- Closes the waste tank of a slide stainer against slopping while it is carried. Used liquid must still drip in, and the user pours it out again.
- Datum in mm: x rearward from the machine's front, y left from its middle, z up from the bench; tank pushed home.
- Tank: HDPE, walls 2.5 thick, flat rim at z 85. Outside it runs from y −83.7 to 126.2 and back to x 202, where it stops against a panel.
- Ahead of x 24 the tank's walls go on upward. Their inner faces are at y −81.2 and 123.7, and at x 7 in front, bowed to R 2300.
- A drain pipe 8 across ends above at (105,113), z 89.
- A hold-down at y −10, z 88 bears on the back edge if a full tank is let go 130 mm out: 15 N × 68/27 = 38 N.
- Meets methanol and water. Number needed: 1,000 a year.

A flat plate is enough here, cut from 2 mm HDPE sheet. It is the tank's own material, so the two can be welded, and it stands methanol. At 2 mm its top is at z 87, 1 mm under the hold-down. The 38 N lands at the back edge, where the tank's wall supports the plate.

The plate stays 0.2 to 0.3 mm inside the tank's outer faces, so the tank meets the panel and not the weld. Ahead of x 24.5 it narrows to 203.9 mm, from y −80.7 to 123.2, to go between the raised walls. Its front edge follows their bow, with its middle at x 7.5. That leaves 0.5 mm at each wall, which the weld fills. A front part 204.9 mm wide that began at x 7.1 would have no room: the walls too are 204.9 mm apart, and only 0.1 mm would be left in front, while a moulded HDPE tank of this size varies by some tenths.

One opening serves for filling and pouring: 75 × 28.5 mm with 6 mm corners, near the front left corner. It is about 5% of the surface, which limits slopping. It reaches 15 mm behind the drain's axis, so drops still fall in when the tank stands 10 mm short of home. Toward the front it runs on for 60 mm as a pouring mouth.

The model, in CadQuery:

```python
"""Tank top."""

import cadquery as cq

FRONT_BOW = 2300
SEAM_PLAN = (0, 236, 445, 30, 14)
T = 2
PANEL_X = 202
DRAIN = (105, 113)
TANK_Y = (-84, 126.5)
TANK_TOP = 85
PAN_WALL = 2.5


def at_z(z):
    return cq.Workplane("XY", origin=(0, 0, z))


def rect(u, v, radius=0):
    """A rectangular plate from u[0] to u[1] and from v[0] to v[1]."""
    plate = (
        at_z(TANK_TOP)
        .center(sum(u) / 2, sum(v) / 2)
        .rect(abs(u[1] - u[0]), abs(v[1] - v[0]))
        .extrude(T)
    )
    if radius:
        plate = plate.edges("|Z").fillet(radius)
    return plate


front = SEAM_PLAN[0] + 7.5  # 0.5 behind the tank's front wall
bow = at_z(TANK_TOP).center(front + FRONT_BOW, 0).circle(FRONT_BOW).extrude(T)

result = (
    rect((24.5, PANEL_X - 0.3), (TANK_Y[0] + 0.5, TANK_Y[1] - 0.5), 5)
    # between the raised walls, 0.5 clear of each
    .union(rect((0, 40), (TANK_Y[0] + PAN_WALL + 0.8, TANK_Y[1] - PAN_WALL - 0.8)))
    .intersect(bow)
    .cut(rect((DRAIN[0] - 60, DRAIN[0] + 15), (DRAIN[1] - 20, TANK_Y[1] - 5), 6))
)
```
